A walking toy robot needs a dark red, shield-shaped window on its chest that glows when two lamps behind it flash. Measure from the toy's centre line, the floor, and forward from the body's seam plane. The opening in the curved 1.5 mm chest wall runs from height 202.8 to 242.4 and is 58 mm wide at height 227, with a tab 9.8 wide at the top; it is cut 0.15 mm larger than that all round. The wall's outside is about 33 mm forward at mid-height.

A chest plate 1.58 mm thick lies on the wall with 0.12 mm of play, and has the same opening. Its two bored posts, 5.2 mm across, come through at 32 mm each side, height 233, and end 19.5 mm forward. Four pegs in 5.2 mm lands sit at 9.5 mm each side, height 202.7, and 27 mm each side, height 215. Behind the wall, the neck's collar fills the space above height 242.7 within 17.5 mm of the centre. The window must not push in or pull out under 67 N. We need 100,000 a year.

The piece must pass light and stay put under a child's pull, so it is moulded in red polycarbonate, which is clear and tough. It goes in from behind: a flange that reaches about 1.6 mm past the opening lies against the inside of the wall, so a pull from the front only seats it harder.

Two round ears, 10.4 mm across, reach the plate's posts. Each has a 5.4 mm socket for the post and a 1.5 mm floor with a 2.9 mm screw hole. The same two screws then clamp the ears to the posts, with the wall caught between plate and flange. The posts meet the socket floors while the flange is still 0.12 mm from the wall, so the cement round the flange must be one that fills this gap. Screws and cement together also take a push from outside.

The dome has a wall of about 1.6 mm and stands about 2 mm proud of the plate. A 0.6 mm ridge marks its tab. The flange is cut back round the two lower pegs and above height 242 at the neck. Its upper edge ends blunt, as a feathered edge would be hard to fill.

The part in CadQuery (millimetres):

```python
"""Chest lens."""

import math
import cadquery as cq

WALL = 1.5
DRAFT = math.tan(math.radians(0.7))  # ribs, bosses and bores
LEAN = math.tan(math.radians(1.5))  # shell walls at the parting
NEST = 0.12
CLEAR = 2.9
POST = 5.2
WELL = 5.4
TUBE = 7.8
TUBE_FLOOR = 1.5
CHEST = [(192, -24, 24, 24.5, 26), (194.5, -35, 35, 28.8, 30.2), (197.5, -44.5, 44.5, 31, 32), (201, -48, 48, 32, 32.7), (207, -49.2, 49.2, 32.8, 33), (216, -49.5, 49.5, 33.3, 33),
         (228, -49.5, 49.5, 32, 33), (236, -49.2, 49.2, 29.3, 32.6), (241, -48.4, 48.4, 25.3, 30.3), (245, -46, 46, 18.5, 23.5), (247.4, -42, 42, 10.5, 13), (248.6, -35, 35, 2.5, 2.5)], (2.9, 3.8)
LENS_DOME = [(197, -58, 58, 31.5, 0), (203, -58, 58, 34.5, 0), (212, -58, 58, 36.3, 0), (221, -58, 58, 36.6, 0), (229, -58, 58, 35.3, 0), (236, -58, 58, 32.3, 0), (241, -58, 58, 28.6, 0), (246, -58, 58, 23.5, 0)], (2.3, 0)
LENS = [(0, 242.4), (4.9, 242.4), (4.9, 237), (18.3, 239.5), (29, 226.9), ((17.9, 212.7), (3.1, 204.9)), (0, 202.8)]
PLATE_SCREWS = [(s * 32, 233, 19.5) for s in (1, -1)]
LENS_EAR_D, LENS_BACK = 10.4, 20.4  # the lens has an ear at each of these screws, and its flange ends at this depth
PLATE_PEGS = [(s * x, z) for x, z in ((9.5, 202.7), (27, 215)) for s in (1, -1)]  # they hold the plate's V


def spot(u, z, w):
    """The point u across and z up the parting plane, and w out from it."""
    return cq.Vector(u, -w, z)


def totals(steps):
    """The running totals of some steps, from 0."""
    out = [0]
    for step in steps:
        out.append(out[-1] + step)
    return out


def even(rows, step=3.0):
    """Rows at even steps, on curves that pass through the given ones and never overshoot them."""
    spans = [math.hypot(b[0] - a[0], max(abs(q - p) for p, q in zip(a[1:], b[1:]))) for a, b in zip(rows, rows[1:])]
    rates = [[(q - p) / h for p, q in zip(a, b)] for a, b, h in zip(rows, rows[1:], spans)]
    slopes = [rates[0], *([2 * p * q / (p + q) if p * q > 0 else 0 for p, q in zip(a, b)] for a, b in zip(rates, rates[1:])), rates[-1]]
    starts, count, out = totals(spans), min(max(round(sum(spans) / step), 10), 28), []
    for i in range(count + 1):
        at = starts[-1] * i / count
        k = min(sum(start <= at for start in starts), len(spans)) - 1
        h = spans[k]
        t = (at - starts[k]) / h
        out.append([(1 + 2 * t) * (1 - t) ** 2 * a + t * (1 - t) ** 2 * h * p + t * t * (3 - 2 * t) * b + t * t * (t - 1) * h * q
                    for a, b, p, q in zip(rows[k], rows[k + 1], slopes[k], slopes[k + 1])])
    return out


def arch(z, u0, u1, depth, n, past, count=20):
    """Points (u, z, w) at even steps round half a section; n = 2 is an ellipse, 5 nearly square. Its flanks lean in for draft."""
    half, fine = (u1 - u0) / 2, [(u1 + LEAN * past, -past)]
    for k in range(121):
        c, s = math.cos(k * math.pi / 120), abs(math.sin(k * math.pi / 120))
        r = (abs(c) ** n + s ** n) ** (-1 / n)
        fine.append(((u0 + u1) / 2 + (half - LEAN * depth * r * s) * r * c, depth * r * s))
    fine.append((u0 - LEAN * past, -past))
    run, points = totals(math.dist(a, b) for a, b in zip(fine, fine[1:])), []
    for k in range(count + 1):
        at = run[-1] * k / count
        i = min(sum(start <= at for start in run), len(fine) - 1) - 1
        t = (at - run[i]) / (run[i + 1] - run[i])
        points.append(cq.Vector(fine[i][0] + t * (fine[i + 1][0] - fine[i][0]), z, fine[i][1] + t * (fine[i + 1][1] - fine[i][1])))
    return points


def body(form, inset=0.0, past=1.0):
    """The front half of a smooth body, lofted through its rows and shrunk all round by inset. It reaches past the parting plane."""
    past = past + 0.3 * inset
    grid = [arch(r[0], r[1], r[2], r[3], form[1][0], past) for r in even(form[0])]
    last, sections = len(grid) - 1, []
    for i, row in enumerate(grid):
        points = []
        for k, p in enumerate(row):
            across = row[k + 1] - row[k - 1] if 0 < k < len(row) - 1 else cq.Vector(-LEAN, 0, 1 if k == 0 else -1)
            inward = across.cross(grid[min(i + 1, last)][k] - grid[max(i - 1, 0)][k]).normalized()
            points.append(p + inward * inset)
        for k in (0, -1):
            points[k] = cq.Vector(points[k].x, points[k].y, -past)
        tilt = 0
        if i in (0, last):  # the ends are flat, with draft
            way = 1 if i == 0 else -1
            lift = sum(p.y - row[0].y for p in points) / len(points)
            level, tilt = row[0].y + (lift if abs(lift) > 0.7 * abs(inset) else way * inset), way * DRAFT
            points = [cq.Vector(p.x, level + tilt * p.z, p.z) for p in points]
        ways = [spot(-LEAN, tilt * w, w) * (points[1] - points[0]).Length for w in (1, -1)]
        points = [spot(p.x, p.y, p.z) for p in points]
        curve = cq.Edge.makeSpline(points, tangents=ways, parameters=list(range(len(points))), scale=False)
        sections.append(cq.Wire.assembleEdges([curve, cq.Edge.makeLine(points[-1], points[0])]))
    return cq.Workplane(obj=cq.Solid.makeLoft(sections))


def outline(w, grow=0.0):
    """The lens's closed chain of lines and arcs, w out from the parting plane and larger all round by grow."""
    chain = [(p, k == 0 and isinstance(step[0], tuple)) for step in LENS for k, p in enumerate(step if isinstance(step[0], tuple) else [step])]
    chain += [((-u, z), on_arc) for (u, z), on_arc in chain[-2:0:-1]]
    points = [cq.Vector(u, z, 0) for (u, z), _ in chain]
    normals = [(b - a).normalized().cross(cq.Vector(0, 0, -1)) for a, b in zip(points, points[1:] + points[:1])]
    points = [p + (normals[k - 1] + normals[k]) * (grow / (1 + normals[k - 1].dot(normals[k]))) for k, p in enumerate(points)]
    sketch = cq.Workplane("XZ", origin=(0, -w, 0)).moveTo(points[0].x, points[0].y)
    for k in range(1, len(chain)):
        if chain[k][1]:
            sketch = sketch.threePointArc((points[k].x, points[k].y), (points[k + 1].x, points[k + 1].y))
        elif not chain[k - 1][1]:
            sketch = sketch.lineTo(points[k].x, points[k].y)
    return sketch.close()


def slab(w0, w1, grow0, grow1):
    """The lens's outline drawn out from w0 to w1, grown by different amounts at the two ends."""
    return cq.Workplane(obj=cq.Solid.makeLoft([outline(w0, grow0).val(), outline(w1, grow1).val()], True))


def turned(profile, place):
    """A profile of (radius, height) points, revolved about the line that points out from the parting plane at a place."""
    plane = cq.Plane(origin=spot(*place), xDir=(0.6, 0, 0.8), normal=(0.8, 0, -0.6))
    return cq.Workplane(plane).polyline(profile).close().revolve(360, (0, 0), (0, 1))


# behind the torso's wall, with two ears
flange_plane = cq.Workplane("XZ", origin=(0, -5, 0))
flange = (
    outline(5, 1.8).extrude(40)
    .union(flange_plane.pushPoints([(u, z) for u, z, _ in PLATE_SCREWS]).circle(LENS_EAR_D / 2).extrude(40))
    .cut(flange_plane.pushPoints(PLATE_PEGS).circle(POST / 2 + 0.4).extrude(40))  # clear of the plate's pegs
    .cut(cq.Workplane("XZ", origin=(0, -5, 0)).center(0, LENS[0][1] - 0.3 + 2.5).rect(16, 5).extrude(40))  # clear of the neck
)

# ridge on its tab
ridge = cq.Workplane("XZ", origin=(0, -20, 239.7)).rect(8.4, 1.4).extrude(25).edges("|Y").fillet(0.5)

inside = body(CHEST, WALL + 1.75)
for ear in PLATE_SCREWS:
    inside = inside.cut(turned([(0, -TUBE_FLOOR), (TUBE / 2, -TUBE_FLOOR), (TUBE / 2 + DRAFT * (20 + TUBE_FLOOR), 20), (0, 20)], ear))

lens = (
    body(CHEST, WALL + NEST).intersect(flange)
    .union(body(LENS_DOME).intersect(slab(14, 38, 0.1, -0.2)))
    .union(body(LENS_DOME, -0.6).intersect(ridge))
    .cut(inside)
    .cut(body(LENS_DOME, 1.6).intersect(slab(12, 38, -1.3, -1.63)))
)
for ear in PLATE_SCREWS:
    lens = lens.cut(turned([(0, -2), (CLEAR / 2, -2), (CLEAR / 2, 0), (WELL / 2, 0), (WELL / 2 + 20 * DRAFT, 20), (0, 20)], ear))

# the flange's upper edge ends blunt
lens = lens.cut(cq.Workplane(origin=(0, -LENS_BACK, 241)).box(48, LENS_BACK - 10, 10, centered=(True, False, True)))

result = lens
```
